In a fan's electronics housing, a bridge rectifier gives off 9 W and cannot reach the cooled wall itself, so a part must carry its heat there, 3,000 times a year. From the screw hole in the rectifier's cooling face, with y pointing away from its legs, the body is 35 mm wide, runs from y = -15 to 10 mm and is 5.5 mm thick, with an M3 x 10 screw coming through it; the legs, live at up to 566 V, leave at y = -15 mm, 3 mm below the cooling face. The housing's flat seat is 15 mm wide, centred at y = 24.5 mm, with M3 threads 7.5 mm deep at x = ±4.5 mm for screws 10 mm long; an 8 mm post stands at (13.5, 30.5), and the housing's round wall has a 93 mm radius about (41.5, -49.5).

Heat has to travel 27 mm sideways, from the middle of the rectifier to the seat. A flat piece of aluminium 5052, 4 mm thick, does this with a mean section of about 120 mm²: 9 x 0.027 / (138 x 0.00012) = 15 K. At half the thickness it would be 30 K.

The plate is 35 mm wide under the rectifier, to take heat from its whole width. Beyond the body it tapers to 17 mm at its far end. Kept at full width, one corner would run into the post and the other into the round wall.

On the leg side it ends at y = -14 mm, 1 mm short of the body, so the path over the case to the live legs is 1 + 3 = 4 mm.

The rectifier's screw holds in an M3 thread through the full 4 mm. Two 3.4 mm holes pass the seat's screws, which keep 6 mm for the housing. The outline is laser cut, and the holes are drilled and tapped in a jig.

The part in CadQuery (millimetres):

```python
"""Heat spreader. Leads the rectifier's heat into the housing"""

import cadquery as cq

SPREADER = [(17.5, -14), (17.5, 10), (8.5, 28.5)]
SPREADER_T = 4
SPREADER_HOLES = [(-4.5, 24.5), (4.5, 24.5)]


def both(points):
    """Points on the right, and their mirror images on the left."""
    return [*points, *((-x, y) for x, y in reversed(points))]


result = (
    cq.Workplane("XY")
    .polyline(both(SPREADER))
    .close()
    .extrude(SPREADER_T)
    .edges("|Z")
    .fillet(2)
    .faces(">Z")
    .workplane(origin=(0, 0, 0))
    .hole(3)
    .pushPoints(SPREADER_HOLES)
    .hole(3.4)
)
```
